Sensors on an air cylinder are clamped anywhere along a groove in its side. Design the part that grips inside the groove.
- Groove, measured from the surface: mouth 5.1 mm wide to a depth of 0.5; then the undersides of the lips slope out at 45 degrees to a width of 6.4; floor at 4.5.
- An M2 screw comes in square to the surface, its tip 3.9 mm deep. At 0.1 N m it pulls with about 250 N.
- The sensor's housing has a flat end in the groove, 1.9 mm from the screw's axis, which can serve as a rest against turning.
- It enters from the groove's open end, already started on its screw, and slides freely when slack.
- Humid workshop air.
- 40,000 pieces a year are needed.

So small a part with sloping shoulders would be slow to mill 40,000 times a year. Pressed and sintered stainless steel gives the profile directly and resists rust. Pressing runs along the groove, so the die forms the section; the thread is drilled, countersunk and tapped across it afterwards.

The nut is 6.1 mm wide, 0.15 mm a side free in the groove and 1 mm wider than the mouth. Its shoulders slope at 45 degrees like the lips, so they meet face to face. The top stays 0.4 mm below the surface and the height is 3 mm, which gives the M2 screw about seven turns.

Of its 5.2 mm length, 1.8 mm lies on the housing's side of the thread. That leaves 0.1 mm to the flat end, which keeps the nut from turning as the screw tightens. The upright corners are chamfered 0.9 mm to lead it into the groove. The punches form these chamfers. Run right out to the nut's sides, they would give the punches a knife edge that soon chips, so each ends 0.15 mm short of the side, in a flat square to the pressing. That leaves the punches no edge sharper than 60 degrees. The flat doesn't lead, so the last 0.15 mm is centred by hand.

CAD program (CadQuery, mm):

```python
"""Groove nut."""

import cadquery as cq

GROOVE_W = 6.4
GROOVE_DEPTH = 4.5
GROOVE_MOUTH = 5.1
GROOVE_LIP = 0.5  # land of the lips; their undersides slope at 45 degrees
CASE_R = 0.5
SCREW_X = 4.2
SCREW_D = 2
KEEL_X = 6.1  # the flat end of the sensor's housing in the groove; measured from the housing's nose, as SCREW_X is
GROOVE_NUT = (5.2, GROOVE_W - 0.3, 3)  # length, width, height
GROOVE_NUT_BACK = KEEL_X - 0.1 - SCREW_X  # from the thread's axis to the end that the housing keeps from turning
GROOVE_NUT_LEAD = 0.9  # chamfer of its upright corners
GROOVE_NUT_FLAT = 0.15  # from each chamfer out to the side: it spares the punches a knife edge
GROOVE_NUT_SUNK = 0.4
GROOVE_NUT_SINK = 2.4


def groove_nut_section():
    """Its shoulders bear on the undersides of the groove's lips."""
    wide, top, mouth = GROOVE_NUT[1] / 2, -GROOVE_NUT_SUNK, GROOVE_MOUTH / 2
    side = [(wide, top - GROOVE_NUT[2]), (wide, mouth - wide - GROOVE_LIP), (mouth - GROOVE_LIP - top, top)]
    return side + [(-u, v) for u, v in side[::-1]]


def groove_nut_blank():
    length, wide, _ = GROOVE_NUT
    outline = (
        cq.Workplane("XY")
        .box(length, wide - 2 * GROOVE_NUT_FLAT, GROOVE_DEPTH, centered=(False, True, False))
        .edges("|Z")
        .chamfer(GROOVE_NUT_LEAD)
        .union(
            cq.Workplane("XY")
            .box(length - 2 * GROOVE_NUT_LEAD, wide, GROOVE_DEPTH, centered=(False, True, False))
            .translate((GROOVE_NUT_LEAD, 0, 0))
        )
        .translate((GROOVE_NUT_BACK - length, 0, -GROOVE_DEPTH))
    )
    return (
        cq.Workplane("YZ", origin=(GROOVE_NUT_BACK - length, 0, 0))
        .polyline(groove_nut_section())
        .close()
        .extrude(length)
        .edges("|X")
        .edges("<Z")
        .fillet(CASE_R)
        .intersect(outline)
    )


result = (
    groove_nut_blank()
    .faces(">Z")
    .workplane(origin=(0, 0, 0))
    .cskHole(SCREW_D, GROOVE_NUT_SINK, 90, depth=GROOVE_DEPTH)
)
```
